This part seals a motor's cable where it leaves the housing, and keeps tugs away from the connectors inside.

- Cable: round, 6.6 mm across, leaving at right angles to a flat face. Its sheath ends at the wall's outer face; from there on it is eight loose leads, up to 2.1 mm across.
- Housing wall: 3.3 mm thick, with an 8.5 mm hole. A 6 mm wide slot runs from the hole to the housing's rear edge, 6.6 mm from the cable's axis, so that the leads can be laid in sideways.
- A flat cover closes that rear edge. Its round pilot, 2.5 mm long with a 0.5 mm chamfer at its end, enters directly below the wall, and nothing may hang in its way at the slot.
- Outside the wall, a screwed-down block has a socket over the cable, 9.2 mm deep, 10 mm across at its mouth and 9.7 at its end, with a 7.6 mm exit hole.
- Warm housing, indoor dust, traces of grease.
- The cable is fitted with its plugs already on; the bush is threaded on before them.
- 20,000 a year.

Three gaps have to be closed at once: round the cable, round the hole and along the slot. One nitrile moulding can do it if the block and the cover squeeze it.

The body is 9.8 mm across and 10.4 mm high when free, 1.2 more than the socket. Screwing down the block shortens it by 11.5%, and as it can hardly spread outwards, it presses on the cable. The bore is 6.2 mm, so it already grips the 6.6 mm cable lightly. The cable must give by up to 1 mm; this and its grip need testing.

Below, a spigot of 8.5 mm fills the hole. A tongue 6 mm wide fills the slot and reaches 7 mm from the axis, so the cover presses it by 0.4 mm. The tongue is 3.1 mm thick, less than the wall, and stays out of the pilot's way. The spigot is 3.8 mm long and stands 0.5 mm out below the wall; when free, its chamfered end clears the pilot's by only 0.1 mm. The cover goes on after the block, whose squeeze pushes the spigot further down, so it can hang in the pilot's way. It must be shortened to 3.1 mm, like the tongue; when free, it then ends 0.2 mm short of the wall's inner face.

The mould parts at the shoulder between spigot and body, and a pin forms the bore.

The model, in FreeCAD:

```python
"""Cable bush. Drawn free. The block presses it onto the housing; shut in its socket, it swells inward and grips the cable."""

import FreeCAD as App
import Part
from FreeCAD import Vector

LEAD_IN = 0.5
EDGE_BREAK = 0.2
BUSH_HOLE, OUTLET_SLOT = 8.5, 6  # the outlet is open to the rear, so the leads are laid in with their plugs on
BEARING_EDGE = 0.3
BLOCK_H = 10.7
BLOCK_WALL = 1.5
CABLE_SETBACK = 6.6  # from the cable's axis to the housing's rear edge
BUSH_D, BUSH_BORE, BUSH_SPIGOT_L, BUSH_SQUEEZE = 9.8, 6.2, 3.8, 1.2
TONGUE_H, TONGUE_SQUEEZE = 3.1, 0.4  # it fills the outlet's slot, and the cover presses it


def turned(*corners):
    """A solid of revolution about z through (r, z) corners."""
    points = [Vector(r, 0, z) for r, z in corners]
    section = Part.Face(Part.makePolygon(points + points[:1]))
    return section.revolve(Vector(0, 0, 0), Vector(0, 0, 1), 360)


bore, spigot, body, top = BUSH_BORE / 2, BUSH_HOLE / 2, BUSH_D / 2, BLOCK_H - BLOCK_WALL + BUSH_SQUEEZE
sleeve = turned((0, -BUSH_SPIGOT_L), (spigot - BEARING_EDGE, -BUSH_SPIGOT_L), (spigot, LEAD_IN - BUSH_SPIGOT_L), (spigot, 0), (body, 0), (body - EDGE_BREAK, top), (0, top))
tongue = Part.makeBox(OUTLET_SLOT, CABLE_SETBACK + TONGUE_SQUEEZE, TONGUE_H, Vector(-OUTLET_SLOT / 2, 0, -TONGUE_H))
bush = sleeve.fuse(tongue).removeSplitter()
bush = bush.cut(Part.makeCylinder(bore, BUSH_SPIGOT_L + top, Vector(0, 0, -BUSH_SPIGOT_L))).removeSplitter()

result = bush
Part.show(result)
```
